Users of a small gripper must be able to change the end of each finger. This is the standard end, and it carries a rubber pad. Datum: the finger's inner pivot; x outboard, y up, z across, in mm.
- Finger: 14 wide; its underside falls from y = -8.7 at x = 0.3 to y = -8.9 at x = 14.7. Its tongue lies inboard of x = 0.3 and reaches down to y = -15.8. For draft, the finger's outline draws in by 0.07 from z = 0 to each side.
- Two M2.5 screws come through the tongue along x at y = -12.3, z = ±3.4, and end 4.5 beyond it. The threads must survive repeated changes.
- Pad: glued at x = -6.5, from y = -16.1 to -40.6, 13 wide. Two keys on its back, 22.5 × 3.9 and 2 deep, centred on z = ±2.8 and y = -28.4.
- Load: 43 N outward at the pad's lower edge.
- 3,000 a year, fitting either finger.

The load acts 28 mm below the screws and tilts the tip with 43 × 28 = 1,200 N mm. The tip therefore butts against the finger's underside over 14 mm, and the screws don't have to resist the tilt by themselves.

A step takes the tongue. Behind it sit two metal inserts, 4 mm long, because threads cut in plastic would wear with each change. Deeper holes behind them give the screw ends room.

The tip is moulded in PBT-GF30 and pulled square to the pad. In that direction the core can form the step, the insert holes and two cells behind the pad in one stroke, without a slide. The cells are 4 mm wide and follow the tapering back at a distance of about 2 mm, with a 1.6 mm web between them. They even out the walls behind the pad, and their mouths take the pad's keys. Below them the toe stays solid and 5.7 mm thick, so it may sink a little; nearly all of it lies below the pad, where that does no harm.

Being symmetric about z = 0, it fits either finger.

The model, in CadQuery:

```python
"""Fingertip."""

from math import acos, cos, radians, tan
import cadquery as cq

FINE_DRAFT = 0.6  # degrees
M25_INSERT = 3.5
INSERT_LENGTH = 4
FINGER_HALF = 7
SEAM_Y = -8.7
TONGUE_X = 0.3
TONGUE_Y = -15.8
TIP_FACE, TIP_END = -6.5, -45.4
TIP = [(TIP_FACE, TIP_END, 0), (1.3, TIP_END + 0.1, 1), (6.7, -37.8, 22), (11.2, -18.5, 45), (15.4, -7, 0), (TIP_FACE, -7, 0)]
TIP_SEAT = [(TIP_FACE - 2, TONGUE_Y - 0.2, 0), (TONGUE_X, TONGUE_Y - 0.05, 0), (TONGUE_X, SEAM_Y, 0.4),
            (17.3, SEAM_Y - 0.24, 0), (17.3, -5, 0), (TIP_FACE - 2, -5, 0)]  # the step that the finger's tongue lies in
TIP_HOLLOW = [(TIP_FACE, -41, 0), (1.8, -41, 0), (4.7, -36.8, 15), (9.5, -16.5, 0), (TIP_FACE, -16.5, 0)]  # how deep the cells behind the pad go
TIP_SCREW_Y = -12.3
TIP_SCREW_Z = 3.4
CELL_TOP, CELL_LENGTH, CELL_W, CELL_Z = -17.1, 22.6, 4, 2.8


def outline(corners, z=0, inset=0):
    """The wire inside anticlockwise rounded corners, at height z, drawn in all round by inset."""
    points, runs = [cq.Vector(x, y, z) for x, y, _ in corners], []
    for k, point in enumerate(points):
        come, go = (point - points[k - 1]).normalized(), (points[(k + 1) % len(points)] - point).normalized()
        turn, left = acos(come.dot(go)), 1 if come.cross(go).z > 0 else -1
        inward = (go - come).normalized()
        corner = point + inward * (left * inset / cos(turn / 2))
        r = max(corners[k][2] - left * inset, 0.2) if corners[k][2] else 0
        runs.append((corner - come * (r * tan(turn / 2)), corner + inward * (r * (1 / cos(turn / 2) - 1)), corner + go * (r * tan(turn / 2))))
    edges = []
    for k, (start, middle, end) in enumerate(runs):
        if corners[k][2]:
            edges.append(cq.Edge.makeThreePointArc(start, middle, end))
        edges.append(cq.Edge.makeLine(end, runs[(k + 1) % len(runs)][0]))
    return cq.Wire.assembleEdges(edges)


def lean(height, draft=FINE_DRAFT):
    """How far a drafted wall draws in over a height."""
    return abs(height) * tan(radians(draft))


def plate(corners):
    """A straight plate across the full width of the finger."""
    return cq.Workplane("XY").add(outline(corners, -FINGER_HALF)).toPending().extrude(2 * FINGER_HALF)


def slab(corners, half):
    """A plate that is widest in its middle plane, where its mould parts: here the finger, which the seat is cut to match."""
    return cq.Solid.makeLoft([outline(corners, z, lean(z)) for z in (-half, 0, half)], True)


def box_corners(x, y, width, height, r):
    return [(x + i * width / 2, y + j * height / 2, r) for i, j in ((1, -1), (1, 1), (-1, 1), (-1, -1))]


TIP_SCREWS = [(TIP_SCREW_Y, side * TIP_SCREW_Z) for side in (1, -1)]


def across_finger(d, x0, x1, draft=0):
    """Holes along the two tip screws, d across at x0 and narrowing toward x1."""
    return cq.Workplane("YZ", origin=(x0, 0, 0)).pushPoints(TIP_SCREWS).circle(d / 2).extrude(x1 - x0, taper=draft)


def tip_cell(side, x0, x1):
    """One of the two cells side by side behind the pad, narrowing from x0 to x1."""
    mouth = box_corners(CELL_TOP - CELL_LENGTH / 2, side * CELL_Z, CELL_LENGTH, CELL_W, 0.8)
    sections = [outline(mouth, x0), outline(mouth, x1, lean(x1 - x0))]
    return cq.Solid.makeLoft([wire.moved(cq.Plane.named("YZ").location) for wire in sections], True)


reach = TIP[4][0]
reach_half = FINGER_HALF - lean(reach - TIP_FACE)
sides = (
    cq.Workplane("XZ")
    .polyline([(reach, reach_half), (TIP_FACE, FINGER_HALF), (TIP_FACE, -FINGER_HALF), (reach, -reach_half)])
    .close()
    .extrude(-2 * TIP_END)
)

tip = (
    plate(TIP)
    .intersect(sides)
    .faces(">Z or <Z")
    .edges("not <X")
    .chamfer(0.3)
    .cut(cq.Workplane(obj=slab(TIP_SEAT, FINGER_HALF)))
)
for side in (1, -1):
    tip = tip.cut(plate(TIP_HOLLOW).intersect(cq.Workplane(obj=tip_cell(side, TIP_FACE, reach))))
tip = tip.cut(across_finger(M25_INSERT, 0, TONGUE_X + INSERT_LENGTH))
tip = tip.cut(across_finger(2.9, TONGUE_X + INSERT_LENGTH, 11.3, FINE_DRAFT))

result = tip
```
